This is the lower half of a folding drone's front arm, with the landing leg under the motor. From the motor's axis at the top of its deck (x outward, z up, mm), the upper half meets it at z = -4 and is 24 wide along the arm, 31 round the motor, and rounded to radius 13 about the hinge at x = -195; together they must make one closed, rigid box that holds cables. Four M2.5 motor screws come from below at x, y = ±6.5, their heads seating on 4 mm metal sleeves that end at z = -6; a lamp needs a window 14 x 8.5 in the tip just below the joint, an antenna 10 x 36 stands at x = 18 round z = -50, and the ground is at z = -76. A bad landing pushes the foot up with 59 N, rain creeps in along the motor's wires, and 20,000 are needed a year.

Arm, lamp housing, antenna tube and leg fall into one moulding if the leg is hollow and opens upward, so I draw the core that way. Glass-filled nylon gives the stiffness; walls are 1.4 mm.

The foot's 59 N acts 210 mm from the hinge, so the root sees 12.4 N m. With the upper half on, the box is 21.5 mm deep and the stress stays near 22 MPa, if the joint carries shear all along. The rim therefore has a tapered tongue that overlaps the upper half by 0.2 mm and melts in ultrasonic welding. Holes in four posts take pegs that line up the halves first.

The leg tapers from about 29 mm wide to 19 mm at the foot and is widest where it joins the arm. Four wells let the motor's screws and driver in from below, and their bosses guide the sleeves. The lamp's window is open to the rim, so it needs no slide. A slot of 2.4 x 8 mm in the foot drains the rain that reaches the leg. Most of it doesn't: the arm rises 3.3° from hinge to motor, so on the ground and in hover the water from the wires runs to the root, and with the foot's slot alone it would stand some 11 mm deep there before it spilled into the leg. So the root's floor has a second slot of 2.4 x 8 mm, its long side across the arm, at x = -202. That is 7 mm behind the hinge, where the floor carries little of a landing's load.

The part in build123d (millimetres):

```python
"""Front arm bottom."""

import functools
import math
from build123d import *

RIGHT, LEFT = -1, 1
SIDES = (RIGHT, LEFT)
WALL = 1.4  # mouldings
ARM_Y, ARM_TOP, ARM_BOTTOM, ARM_SEAM, ROOT_R = 12, 7, -14.5, -4, 13
FRONT = dict(hinge=(85, 61, 69.5), length=195, heading=65, rise=3.3, cant=0, kink=10, pad=5.3, tip=22, leg=76.3, fold=112, way=1)
REAR = dict(hinge=(-128, 46, 79.3), length=185, heading=107, rise=1, cant=6.5, kink=0, pad=7.3, tip=28, leg=75.2, fold=93, way=-1)
MOTOR_SCREWS = [(x, y) for x in (-6.5, 6.5) for y in (-6.5, 6.5)]
MOTOR_SCREW_Z, LIMITER_D = -6, 4  # the screws tighten on metal sleeves
WELD_LIP, WELD_BITE, WELD_DEPTH, WELD_LEAN = 0.83, 0.2, 0.7, 7  # shear joint of the ultrasonic seam
ARM_RIBS = (-155, -115, -75)
ARM_PEGS = [(x, side * 7.6) for x in ARM_RIBS[::2] for side in SIDES]  # they locate the halves for welding
LAMP_W = 14
LAMP_H = 8.5
FOOT = (9.8, 3.7, 9.4)  # its back and front from the arm's tip, and its half width
DRAIN_W, DRAIN_L = 2.4, 8  # slots in foot and root let out the rain that comes in beside the motor's wires
PAD_T = 3.2


def tan(angle):
    return math.tan(math.radians(angle))


def both(half):
    """A whole outline, anticlockwise, from its left half."""
    return [(x, -y, *r) for x, y, *r in half] + list(reversed(half))


def oblong(x0, x1, y, centre=0):
    return [(x0, centre - y), (x1, centre - y), (x1, centre + y), (x0, centre + y)]


def ring(plan, z=0, r=3, inset=0, plane=Plane.XY):
    """The outline at height z, drawn in by inset, with round corners."""
    given = [Vector(p[0], p[1]) for p in plan]
    count = len(given)
    ways = [(given[(k + 1) % count] - given[k]).normalized() for k in range(count)]
    inward = [Vector(-w.Y, w.X) for w in ways]
    corners = [given[k] + (inward[k - 1] + inward[k]) * (inset / (1 + ways[k - 1].dot(ways[k]))) + Vector(0, 0, z) for k in range(count)]
    arcs = []
    for k, corner in enumerate(corners):
        turn = math.atan2(ways[k - 1].cross(ways[k]).Z, ways[k - 1].dot(ways[k]))
        radius = max((plan[k][2] if len(plan[k]) > 2 else r) - math.copysign(1, turn) * inset, 0.4)
        room = 0.48 * min((corner - corners[k - 1]).length, (corner - corners[(k + 1) % count]).length)
        reach = min(radius * math.tan(abs(turn) / 2), room)
        crown = corner + (ways[k] - ways[k - 1]).normalized() * reach * math.tan(abs(turn) / 4)
        arcs.append([plane.from_local_coords(p) for p in (corner - ways[k - 1] * reach, crown, corner + ways[k] * reach)])
    return Wire([edge for k in range(count) for edge in (Edge.make_three_point_arc(*arcs[k]), Edge.make_line(arcs[k][2], arcs[(k + 1) % count][0]))])


def hull(rows, wall=0, r=3, plane=Plane.XY, ruled=True):
    """A body through rows of (z, outline, inset, lift). With a wall it is the room inside, each row shifted by lift x wall."""
    return Solid.make_loft([ring(plan, z + lift * wall, r, inset + wall, plane) for z, plan, inset, lift in rows], ruled)


def slab(plan, z0, z1, r=1, draft=0, inset=0, plane=Plane.XY):
    """The outline raised from z0 to z1, narrowing by its draft."""
    if not draft:
        return Solid.extrude(Face(ring(plan, z0, r, inset, plane)), plane.z_dir * (z1 - z0))
    return Solid.make_loft([ring(plan, z0, r, inset, plane), ring(plan, z1, r, inset + abs(z1 - z0) * tan(draft), plane)], True)


def post(at, root, tip, d, draft=0.7):
    """An upright boss, or the core of a hole: d at its tip, growing toward its root."""
    plane = Plane((*at[:2], root), x_dir=(1, 0, 0), z_dir=(0, 0, tip - root))
    if not draft:
        return Solid.make_cylinder(d / 2, abs(tip - root), plane)
    return Solid.make_cone(d / 2 + abs(tip - root) * tan(draft), d / 2, abs(tip - root), plane)


def bore(d, z0, z1, at=(0, 0)):
    return post(at, z0, z1, d, 0)


def turned(profile):
    """A body of revolution about Z from its half section in radius and height."""
    return Solid.revolve(Face(Wire.make_polygon([(r, 0, z) for r, z in profile])), 360, Axis.Z)


def rib(x0, x1, y, root, tip, thick=1, draft=0.7):
    """An upright rib along X, as thick as given at its tip."""
    grow = abs(tip - root) * tan(draft)
    return Solid.make_loft([Wire.make_polygon([(*p, z) for p in oblong(x0 - more, x1 + more, thick / 2 + more, y)]) for z, more in ((root, grow), (tip, 0))], True)


def cross_rib(x, y0, y1, root, tip, thick=1, draft=0.7):
    return rib(y0, y1, -x, root, tip, thick, draft).rotate(Axis.Z, 90)


def within(skin, shapes):
    return [solid for shape in shapes for solid in (shape & skin).solids()]


def pad_place(arm):
    """The hinge in the arm's own frame."""
    return Location((-arm["length"], 0, arm["pad"]), (0, -arm["kink"], 0))


def deck_plan(arm):
    return both([(-27, 8, 3), (-7, 15.5, 22), (arm["tip"], 15.5, 4.5)])


def seam_core(arm, inset, z0, z1, draft=0):
    """The arm's outline at its seam, drawn in by inset."""
    root = post((-arm["length"], 0), z0, z1, 2 * (ROOT_R - inset - (z1 - z0) * tan(draft)), draft)
    return root.fuse(*(slab(plan, z0, z1, r=3, draft=draft, inset=inset) for plan in (oblong(-arm["length"] - 3, -6, ARM_Y), deck_plan(arm))))


def tip_rows(arm):
    """The motor's deck and the leg under it."""
    tip = arm["tip"]
    deck = deck_plan(arm)

    def leg(back, front, half, r=2.4):
        return both([(tip - back, half - 2.2, 2), (tip - (back + front) / 2, half, 5), (tip - front, half - 0.2, r)])

    upper = [(ARM_SEAM, deck, 0, -0.4), (-1.2, deck, 0.15, -0.7), (0, deck, 1.1, -1)]
    under = both([(-24, 5.6, 3), (-6, 13, 22), (tip - 0.55, 14.8, 4.2)])
    lower = [(-arm["leg"], leg(*FOOT), 0, 1), (-24, leg(12.2, 1.05, 13.9), 0, 0.2), (ARM_BOTTOM - 0.8, leg(19, 0.6, 14.6, 3.6), 0, 0.9),
             (ARM_BOTTOM - 0.2, under, 0, 1), (-11, deck, 0.35, 0.4), (ARM_SEAM, deck, 0, 0.4)]
    return upper, lower


@functools.cache
def arm_skin(front, upper, wall=0):
    """One half of an arm, solid; with a wall, the room inside it."""
    arm = FRONT if front else REAR

    def section(x, top):
        half = [(ARM_BOTTOM, ARM_Y - 4.6, 3), (ARM_BOTTOM + 4.4, ARM_Y - 0.35, 3), (ARM_SEAM, ARM_Y, 0.4), (min(top - 4, 2) - 0.01 * top if top > 1 else -2.6, ARM_Y - 0.3, 2), (top, ARM_Y - (5 if top > 1 else 2.6), 2.4)]
        return ring(both(half), -x, inset=wall, plane=Plane((0, 0, 0), x_dir=(0, 0, 1), z_dir=(-1, 0, 0)))

    beam = Solid.make_loft([section(-arm["length"], ARM_TOP), section(-56, ARM_TOP), section(-21, -0.2), section(-9, -0.2)], True)
    r = ROOT_R - wall
    barrel = Pos(-arm["length"], 0) * turned([(0, ARM_BOTTOM - 0.2 + wall), (r - 2.2 + wall / 2, ARM_BOTTOM - 0.2 + wall), (r - 0.25, ARM_BOTTOM + 2 + wall / 2), (r, ARM_SEAM), (r - 0.4, 11), (0, 11)])
    pad = pad_place(arm) * bore(2 * ROOT_R + (1 if not wall else -2 * wall + 1.2), -PAD_T * bool(wall), 20)
    root = barrel.fuse(beam).cut(pad)
    if upper:
        return root.split(Plane.XY.offset(ARM_SEAM - 0.4 * wall)).fuse(hull(tip_rows(arm)[0], wall))
    return root.split(Plane.XY.offset(ARM_SEAM + 0.4 * wall), keep=Keep.BOTTOM).fuse(hull(tip_rows(arm)[1], wall))


def lamp_window(arm, reach=2):
    x0, x1 = arm["tip"] - 3, arm["tip"] + reach
    return Solid.make_loft([Wire.make_polygon([(x, *p) for p in ((-LAMP_W / 2, ARM_SEAM - LAMP_H), (LAMP_W / 2, ARM_SEAM - LAMP_H), (LAMP_W / 2 + 0.45, ARM_SEAM), (-LAMP_W / 2 - 0.45, ARM_SEAM))]) for x in (x0, x1)], True)


arm = FRONT

front = arm is FRONT
clip = arm_skin(front, False, WALL / 2).split(Plane.XY.offset(ARM_SEAM), keep=Keep.BOTTOM)
with BuildPart() as half:
    add(arm_skin(front, False))
    add(arm_skin(front, False, WALL), mode=Mode.SUBTRACT)
    add(within(clip, [cross_rib(x, *sorted((side * 3.5, side * 14)), ARM_BOTTOM, ARM_SEAM - 0.2, 1) for x in ARM_RIBS for side in SIDES]))
    add(within(clip, [post(at, ARM_BOTTOM, ARM_SEAM - 0.1, 4.2) for at in ARM_PEGS]))
    add(within(clip, [post(at, -26, ARM_SEAM + 1, 7.6) for at in MOTOR_SCREWS]))
    add([bore(2.4, ARM_SEAM, ARM_BOTTOM + 2.2, at) for at in ARM_PEGS], mode=Mode.SUBTRACT)
    add([hole for at in MOTOR_SCREWS for hole in (post(at, -26, MOTOR_SCREW_Z, 5.2, 0.6), bore(LIMITER_D + 0.05, ARM_SEAM + 1, -8, at))], mode=Mode.SUBTRACT)
    bite, top = WELD_LIP - WELD_BITE, ARM_SEAM + WELD_DEPTH
    tongue = seam_core(arm, bite, ARM_SEAM, top, WELD_LEAN).fuse(seam_core(arm, bite + WELD_DEPTH * tan(WELD_LEAN), top, top + 0.35, 35))
    add(tongue.cut(seam_core(arm, WALL - 0.03, ARM_SEAM - 1, 0), slab(oblong(arm["tip"] - 4, arm["tip"] + 4, LAMP_W / 2 + 2), ARM_SEAM - 1, 0)))
    add(lamp_window(arm), mode=Mode.SUBTRACT)
    drain = slab(oblong(-DRAIN_W / 2, DRAIN_W / 2, DRAIN_L / 2), -0.1, WALL + 0.1, draft=-3)
    add(Pos(arm["tip"] - (FOOT[0] + FOOT[1]) / 2, 0, -arm["leg"]) * drain, mode=Mode.SUBTRACT)
    add(Pos(-arm["length"] - 7, 0, ARM_BOTTOM - 0.2) * drain, mode=Mode.SUBTRACT)  # the arm's floor is lowest here on the ground and in hover

result = half.part
```
